- Takes torque from a gearbox with a hollow output to a track sprocket that overhangs its bearings.
- Datum: the inner end of the gearbox's output; distances run outboard.
- Gearbox output: 0 to 76 mm, 25 mm bore, 8 mm keyway.
- Two 6205 bearings, 25 mm bore: 96.5 to 111.5 and 132.5 to 147.5 mm. Their inner rings are 33.6 mm across.
- A 25 mm bore seal sleeve: 147.5 to 162.5 mm.
- Sprocket hub, aluminium: 162.5 to 247.5 mm, 25 mm bore, 8 mm keyway. It must be held endwise.
- Peak torque 108 N m, both ways, at up to 120 rpm. Track pull 2.5 kN, at 186.5 mm.
- 40 a year.

The worst section is at the outer bearing, 46.5 mm from the track's pull. Bending is 2,500 x 0.0465 = 116 N m, or 76 MPa in a 25 mm shaft; torque adds 35 MPa of shear. Together that is under 100 MPa, so the 25 mm that the bores ask for is enough. Alloy steel 42CrMo4, hardened, also keeps the keyways' flanks from wearing as the drive reverses.

A 31 mm collar fills the 21 mm between the bearings and touches only their inner rings. The shaft ends 1 mm inside the hub, so a cap on an M10 end screw can clamp hub, sleeve and bearing against that collar.

Two keyways for 50 mm keys lie in line. At peak the outer key presses the aluminium hub with about 69 MPa. The shaft is turned from both ends, then ground between centres, with the bearing journals 0.01 mm over size.

CAD program (build123d, mm):

```python
"""Drive shaft. Z is measured from its inboard end, 3.5 mm inboard of the gearbox output's inner end; the keyways face +X.

SHAFT_X, DRIVE_BEARINGS, KEY_X and SEAL_X are measured from the vehicle's middle, 93.5 mm inboard of the output's inner end.
"""

from build123d import *

UP = (Align.CENTER, Align.CENTER, Align.MIN)
DOWN = (Align.CENTER, Align.CENTER, Align.MAX)
CUT = Mode.SUBTRACT
PITCH = {3: 0.5, 4: 0.7, 5: 0.8, 6: 1.0, 8: 1.25, 10: 1.5, 16: 2.0}
CORE = {3: 2.5, 4: 3.3, 5: 4.2, 6: 5.0, 8: 6.8, 10: 8.5}
SLIP = 0.02
SEAT_GRIP, JOURNAL_GRIP = 0.02, 0.01  # of the keys in their keyways, and of the k5 journals in their bearings
STUB_THREAD = 24
SHAFT_D, SHAFT_X, SHAFT_COLLAR = 25, (90, 340), 31
DRIVE_BEARING_W = 15
DRIVE_BEARINGS = (190, 226)
KEY_W, KEY_H, KEY_L, KEY_DEPTH, KEY_X = 8, 7, 50, 4, (130, 300)  # DIN 6885 A
SEAL_X = DRIVE_BEARINGS[1] + DRIVE_BEARING_W


def blind_tap(size, depth):
    """A tapped hole down the present locations' Z, drilled four pitches deeper than its thread."""
    drilled = depth + 4 * PITCH[size]
    Cylinder(size / 2, depth, align=DOWN, mode=CUT)
    Cylinder(CORE[size] / 2, drilled, align=DOWN, mode=CUT)
    with Locations((0, 0, -drilled)):
        Cone(0, CORE[size] / 2, 0.3 * CORE[size], align=DOWN, mode=CUT)


def step(diameter, start, end, mode=Mode.ADD):
    with Locations((0, 0, start)):
        Cylinder(diameter / 2, end - start, align=UP, mode=mode)


def rims(builder, *which):
    """The round edges about Z that have these (diameter, height)."""
    rounds = [e for e in builder.edges().filter_by(GeomType.CIRCLE) if abs(e.arc_center.X) + abs(e.arc_center.Y) < 0.01]
    return [e for e in rounds if any(abs(2 * e.radius - d) < 0.1 and abs(e.arc_center.Z - z) < 0.01 for d, z in which)]


length, journals = SHAFT_X[1] - SHAFT_X[0], (DRIVE_BEARINGS[0] - SHAFT_X[0], SEAL_X - SHAFT_X[0])
with BuildPart() as shaft:
    step(SHAFT_D - SLIP, 0, length)
    step(SHAFT_D + JOURNAL_GRIP, *journals)
    step(SHAFT_COLLAR, DRIVE_BEARINGS[0] + DRIVE_BEARING_W - SHAFT_X[0], DRIVE_BEARINGS[1] - SHAFT_X[0])
    chamfer(rims(shaft, (SHAFT_D, 0), (SHAFT_D, length)), 1)
    with Locations((0, 0, length)):
        blind_tap(10, STUB_THREAD)
    with BuildSketch(Plane.YZ.offset(SHAFT_D / 2 - KEY_DEPTH)):
        with Locations(*[(0, x - SHAFT_X[0]) for x in KEY_X]):
            SlotOverall(KEY_L, KEY_W - SEAT_GRIP, rotation=90)
    extrude(amount=KEY_H, mode=CUT)

result = shaft.part
```
